What it does: hangs below a swivel and carries a welding head's feed unit and its flux hopper.

Datum: swivel axis at x = y = 0, and the part's top face.

- Steel swivel ring, 124 mm bore and 144 mm outside, stands on the top face, joined for good.
- A plastic bush drops in from above: nose 119 mm, shoulder 123.4 mm, which must rest on the part. Live strip runs down inside it.
- Steel end plate for the hopper, inner face at x = -200, from y = -104 to 4, joined for good, with a gusset. The full hopper weighs 22 kg, centred at x = -334.
- Feed unit, about 400 N centred near x = -65, hangs on four M10 screws at x = -170 and -100, y = -29 and 46. Each screw has an insulating neck of 15 mm.
- One M5 clip for a motor lead on the +y edge, at x = -130.
- Room: as the part swings, a bracket's corner comes to x = -63, y = 110; round the +x end it stays 122 mm from the axis.
- Yearly need: 60.

A flat plate does all of this. I cut it by laser from 12 mm S235, which welds readily to the ring and the end plate, and paint it after welding.

The outline is a 208 mm disc around the swivel, run straight out to x = -200. Its half width of 104 mm reaches the outer edge of the hopper's end plate and stays 6 mm short of the bracket's corner. The round end clears the bracket by 18 mm.

The worst section is at the ring's edge, x = -72. The hopper gives 216 N x 262 mm = 57 N m there; the feed unit's weight is centred almost under that line and adds next to nothing. On 208 x 12 mm that is 57,000 / 4,992 = 11 MPa.

The opening is 120 mm: the bush's nose enters and its shoulder rests on the rim. The four holes are 15.5 mm, for the insulating necks. The 12 mm edge has room for the clip's M5 thread.

CAD program (CadQuery, mm):

```python
"""Carrier. The swivel axis is x = y = 0; z = 0 is the underside, so the brief's datum, the top face, is at z = 12."""

from math import radians, tan
import cadquery as cq

PITCH = {5: 0.8}
TAP_DRILL = {5: 4.2}
DRILL_POINT = 140
CARRIER_T = 12
CARRIER_R = 104
CARRIER_END = -200
OPENING_D = 120
SPACERS = [(-170, -29), (-170, 46), (-100, -29), (-100, 46)]
CAP_NECK = 15
CARRIER_CLIP = -130


def tapped(origin, m, depth):
    """The cutter of a blind tapped hole that runs from its origin towards -y."""
    core, end = TAP_DRILL[m], depth + 2 * PITCH[m]
    point = core / 2 / tan(radians(DRILL_POINT / 2))
    return (
        cq.Workplane("XY", origin=origin)
        .polyline([(0, 0), (m / 2, 0), (m / 2, -depth), (core / 2, -depth), (core / 2, -end), (0, -end - point)])
        .close()
        .revolve(360, (0, 0), (0, 1))
    )


carrier = (
    cq.Workplane("XY")
    .moveTo(0, -CARRIER_R)
    .threePointArc((CARRIER_R, 0), (0, CARRIER_R))
    .lineTo(CARRIER_END, CARRIER_R)
    .lineTo(CARRIER_END, -CARRIER_R)
    .close()
    .extrude(CARRIER_T)
    .faces(">Z")
    .workplane(origin=(0, 0, CARRIER_T))
    .hole(OPENING_D)
    .faces(">Z")
    .workplane(origin=(0, 0, CARRIER_T))
    .pushPoints(SPACERS)
    .hole(CAP_NECK + 0.5)
    .cut(tapped((CARRIER_CLIP, CARRIER_R, CARRIER_T / 2), 5, 10))
)

result = carrier
```
